On the inner side of a golf trolley's rear wheel, a cover must close the hub and keep a sliding catch, 1.5 mm thick, in its channel there. The hub's face is 42.6 mm across and turns about a 12 mm shaft; a drive collar faces it at a distance of 3.5 mm. Four M4 screws on a 33 mm circle hold the cover to the hub, and their heads also drive the wheel, with up to 10 N·m. The catch's return spring, 4 mm across, lies from 8.5 to 18.5 mm off the shaft's axis, midway between two screws, and stands 1.2 mm proud of the hub's face. Wet grass and grit get in. Make it for 4,000 wheels a year.

All the features go straight through, so the cover is a flat laser-cut disc. 5052 sheet resists wet grass, and black anodising protects it further.

The thickness follows from the 3.5 mm between hub and collar: 3 mm leaves 0.5 mm free. That is still stiff enough to steady the screws close under their heads, which carry 10 / (4 x 0.0165) = 152 N each.

The disc is 42 mm across, just inside the hub's edge. Its 13 mm bore clears the shaft, and the four holes are 4.2 mm.

A window of 10 x 3.8 mm lets the spring stand up into the plate. Without it the spring would hold the plate off the hub. The window is 0.2 mm narrower than the spring on purpose: at the hub's face the spring is only 2 x √(2² - 0.8²) = 3.7 mm wide, so it stands up into the plate but cannot pass through. Through a window 0.4 mm wider than the spring, its outer end could jump out; the catch would then have nothing to push it back, and the wheel could come off.

CAD program (build123d, mm):

```python
"""Hub plate."""

from build123d import *

PEG_PCD = 33
HUB_PLATE_D, HUB_PLATE_T, HUB_PLATE_BORE = 42, 3, 13
CATCH_BACK = 8.5
CATCH_SPRING_D = 4
CATCH_SPRING_L = 10


def hub_plate_outline():
    with BuildSketch() as sketch:
        Circle(HUB_PLATE_D / 2)
        Circle(HUB_PLATE_BORE / 2, mode=Mode.SUBTRACT)
        with PolarLocations(PEG_PCD / 2, 4, 45):
            Circle(2.1, mode=Mode.SUBTRACT)
        with Locations((-CATCH_BACK - CATCH_SPRING_L / 2, 0)):
            Rectangle(CATCH_SPRING_L, CATCH_SPRING_D - 0.2, mode=Mode.SUBTRACT)  # the catch spring stands up into this window but cannot pass through
    return sketch.sketch


with BuildPart() as plate:
    extrude(hub_plate_outline(), amount=HUB_PLATE_T)

result = plate.part
```
